- Keeps rain, spray and wash water out of a motor controller's housing, which parts in a level plane.
- Datum: the rotor's axis, x outward along the arm.
- Both rims follow the same outline: corners at (52, ±65.5), rounded 51 mm, and at (-92, ±33), rounded 8 mm. Each rim reaches 2 mm inside that outline and 2.5 mm outside it.
- With the housing shut, the rims stand 1.2 mm apart.
- Two M4 screws cross the joint at (41, ±41), in lugs 11 mm wide.
- A 50 mm arm tube enters through the inner end, along x; the metal must grip it directly.
- The joint is opened for repairs.
- 0 to 45 °C outside, warmer within.
- 120,000 a year.

The joint is flat and gets opened, so a loose flat gasket suits it better than sealant. I cut it from 1.5 mm EPDM sheet, which stands water and warmth. Closing the rims to 1.2 mm squeezes it by 0.3 mm, or 20%.

The band is 4.3 mm wide: it starts flush with the rim's inner edge and ends 0.2 mm short of the outer one, so nothing hangs out to be caught.

At the two outer screws the band grows into round ears, 11 mm across, with 4.5 mm holes. The screws then locate the gasket while the housing is closed, and no water can enter along them.

At the inner end I leave the band open for the tube, so that no rubber lies between tube and clamp. With an opening of 50 mm, the tube's width, the two ends would only touch the tube: cut 0.5 mm too wide, it would leave a slit of 0.25 mm on each side, as high as the 1.2 mm joint. So I make the opening 49 mm. The tube then presses each end back by 0.5 mm, and still by 0.25 mm if the opening is cut 0.5 mm too wide. Both ends must be pushed down flat on the rim beside the tube before the housing is shut, or the clamp pinches them against it. The outline is the same from both faces, so it can't be laid in upside down. A steel-rule die cuts it in one stroke.

The model, in CadQuery:

```python
"""Pod gasket."""

import cadquery as cq

TUBE_D = 50
SIDES = (1, -1)
CLEAR = {3: 3.4, 4: 4.5, 5: 5.5, 6: 6.6}  # clearance holes, ISO 273
POD = [(52, -65.5, 51), (52, 65.5, 51), (-92, 33, 8), (-92, -33, 8)]
POD_WALL = 2
POD_END = -140
POD_SCREWS = [(x, side * y) for x, y in ((41, 41), (-104, 33), (-130, 33)) for side in SIDES]
GASKET_T = 1.5
END_PRESS = 0.5  # the tube presses each end of the band back by this much


def pod_plate(inset):
    """A plate in the pod's outline, with every side moved inward by inset."""
    return (
        cq.Workplane("XY")
        .polyline([(x, y) for x, y, _ in POD])
        .close()
        .offset2D(-inset, "intersection")
        .extrude(GASKET_T)
        .edges("|Z and >X")
        .fillet(POD[0][2] - inset)
        .edges("|Z and <X")
        .fillet(POD[2][2] - inset)
    )


ears = cq.Workplane("XY").pushPoints(POD_SCREWS[:2]).circle(5.5).extrude(GASKET_T)
holes = cq.Workplane("XY").pushPoints(POD_SCREWS[:2]).circle(CLEAR[4] / 2).extrude(GASKET_T)
tube = (
    cq.Workplane("XY")
    .box(-60 - POD_END, TUBE_D - 2 * END_PRESS, GASKET_T, centered=(False, True, False))
    .translate((POD_END, 0, 0))
)

gasket = pod_plate(-2.3).union(ears).cut(holes).cut(pod_plate(POD_WALL)).cut(tube)

result = gasket
```
